Please design the wheel that runs on the inside of a harvester's rubber track. Two share one turning axle, one at each end of a fixed bearing housing.

Datum: the housing's end face, z outward. The axle's seat is 25 mm in diameter up to z = 18, then M20 thread to z = 52 for a lock nut. At z = 0 the wheel meets a turning seal sleeve of 33.6 mm outside diameter. The standing seal case and housing round it reach 68 mm diameter.

The axle lies 90 mm above the track's running face. Track lugs reach out to z = -39. The nearest other axle is 189 mm away. The outer bearing's middle is at z = -15.5.

Worst load is 5.2 kN on one wheel, in grit and mud. We need 720 a year.

At 720 a year a pattern pays, and grey iron is cheap and wears well in grit. So the wheel is sand cast with 3° draft, turned at rim, hub and bore, and painted.

The running radius must be 90 mm. The rim is 57 mm wide and reaches inward over the housing to z = -32, 7 mm clear of the lugs. This puts the middle of the load at z = -3.5, only 12 mm outside the bearing. The axle there bends with 5.2 kN × 12 mm = 62 N m.

The hub is 33 mm across, so that it presses on the turning sleeve and not on the standing seal case. It is 23 mm long, 5 mm past the end of the seat, so the nut clamps the wheel and never bottoms on the axle's step.

The nut alone would hardly bear on the hub. Its face is 27.7 mm across and the chamfered bore 26 mm, which leaves a ring 0.85 mm wide, or 72 mm². A clamping force of 50 kN would press on it with about 700 MPa, near what crushes grey iron. So the axle's designer is asked to put a hardened steel washer, 21 x 37 x 3 and 300 HV, under each nut, from z = 23 to z = 26. That spreads the same force over 324 mm² of hub, at 154 MPa on average. The washer must be hard, because most of the nut's face lies over the bore and would dish a soft one.

The washer reaches 2 mm past the hub, over the ribs' inner ends. Hub and ribs are therefore level, and are faced in one cut out to 40 mm across, so that it lies flat.

A 10 mm web joins hub and rim. Four ribs on its outer side stiffen it against side loads from the lugs.

The part in CadQuery (millimetres):

```python
"""Road wheel."""

import math
import cadquery as cq

B6205 = (25, 52, 15)
DRAFT = 3  # of cast wheels, degrees
ROLLER_R = 90
ROAD_WHEEL = ((16.5, 0, 23), (6, 16), (80, ROLLER_R, -32, 25))  # hub, web, rim; a washer 3 thick lies between hub and nut
WHEEL_RIBS, WHEEL_RIB = 4, (12, 23)  # wide, top; level with the hub, and faced with it under the washer


def tan(degrees):
    return math.tan(math.radians(degrees))


def plain_road_wheel():
    (hub_r, hub_0, hub_1), web, (inner, outer, rim_0, rim_1) = ROAD_WHEEL
    bore_r, lean = B6205[0] / 2, tan(DRAFT)
    return (
        cq.Workplane("XZ")
        .polyline([
            (bore_r, hub_0 + 0.5),
            (bore_r + 0.5, hub_0),
            (hub_r, hub_0),
            (hub_r + (web[0] - hub_0) * lean, web[0]),
            (inner - (web[0] - rim_0) * lean, web[0]),
            (inner, rim_0),
            (outer, rim_0),
            (outer, rim_1),
            (inner, rim_1),
            (inner - (rim_1 - web[1]) * lean, web[1]),
            (hub_r + (hub_1 - web[1]) * lean, web[1]),
            (hub_r, hub_1),
            (bore_r + 0.5, hub_1),
            (bore_r, hub_1 - 0.5),
        ])
        .close()
        .revolve(360, (0, 0, 0), (0, 1, 0))
        .edges("%CIRCLE")
        .edges(cq.selectors.BoxSelector((-1, -1, web[0] - 1), (1, 1, web[1] + 1)))
        .fillet(3)
    )


def road_wheel_ribs():
    ((hub_r, *_), web, (rim_r, *_)), (wide, top) = ROAD_WHEEL, WHEEL_RIB
    return (
        cq.Workplane("XY", origin=(0, 0, web[1] - 1))
        .polarArray((hub_r + rim_r) / 2, 45, 360, WHEEL_RIBS)
        .rect(rim_r - hub_r + 5, wide)
        .extrude(top - web[1] + 1, taper=DRAFT)
    )


def make_road_wheel():
    return plain_road_wheel().union(road_wheel_ribs())


result = make_road_wheel()
```
